A safety valve screws into the 1 mm steel wall of a coffee maker's boiler, which is too thin to hold a thread, so this part carries the valve there for good. Measured inward from the face on which the valve's 10 mm hexagon seats, the wall's outside lies at 0.5 mm and has an 11.1 mm hole; the valve has a land 8.4 mm across down to 0.9 mm, a 7 mm journal with a 7 x 1 mm O-ring down to 2.2 mm, and an M8 x 0.75 thread from there to 9.7 mm. The joint sees steam at 3 bar, and 6 bar in a proof test, and 50,000 are needed a year.

Thread, seal and seat must share one axis, so I turn the boss from stainless steel 304 bar, which also welds well to the boiler. It is 11 mm across, with 0.05 mm of play a side in the wall's hole, and 9.7 mm long, to take the whole thread.

The M8 x 0.75 thread is tapped only after welding, so that the heat cannot distort it. Above it, a smooth bore of 8.6 mm leaves 0.8 mm for the 1 mm O-ring, a 20% squeeze.

The first 0.9 mm opens at 20 degrees a side to 9.3 mm, wide enough to lead in the ring, which is 9 mm across when free. That mouth still lies inside the hexagon's 10 mm flats, so the hexagon seats on metal all round. A 0.2 mm chamfer breaks the outer edge.

CAD program (FreeCAD, mm):

```python
"""Valve boss."""

from math import radians, tan
import FreeCAD as App
import Part
from FreeCAD import Vector

VALVE_D = 8
THREAD_L = 7.5
GLAND_R = 4.3
GROOVE_W = 1.3
LEAD_IN = 0.9
LEAD_ANGLE = 20
BOSS_R = 5.5
BOSS_CHAMFER = 0.2
GLAND_L = LEAD_IN + GROOVE_W
GLAND_MOUTH_R = GLAND_R + LEAD_IN * tan(radians(LEAD_ANGLE))
SHANK_L = GLAND_L + THREAD_L

lead_in = Part.makeCone(GLAND_R, GLAND_MOUTH_R, LEAD_IN, Vector(0, 0, -LEAD_IN))
gland = Part.makeCylinder(GLAND_R, GLAND_L, Vector(0, 0, -GLAND_L))
bore = Part.makeCylinder(VALVE_D / 2, SHANK_L + 2, Vector(0, 0, -SHANK_L - 1))

boss = Part.makeCylinder(BOSS_R, SHANK_L, Vector(0, 0, -SHANK_L))
top_edges = [e for e in boss.Edges if abs(e.CenterOfMass.z) < 1e-6]
boss = boss.makeChamfer(BOSS_CHAMFER, top_edges)
boss = boss.cut(bore).cut(gland).cut(lead_in)

result = boss.removeSplitter()
Part.show(result)
```
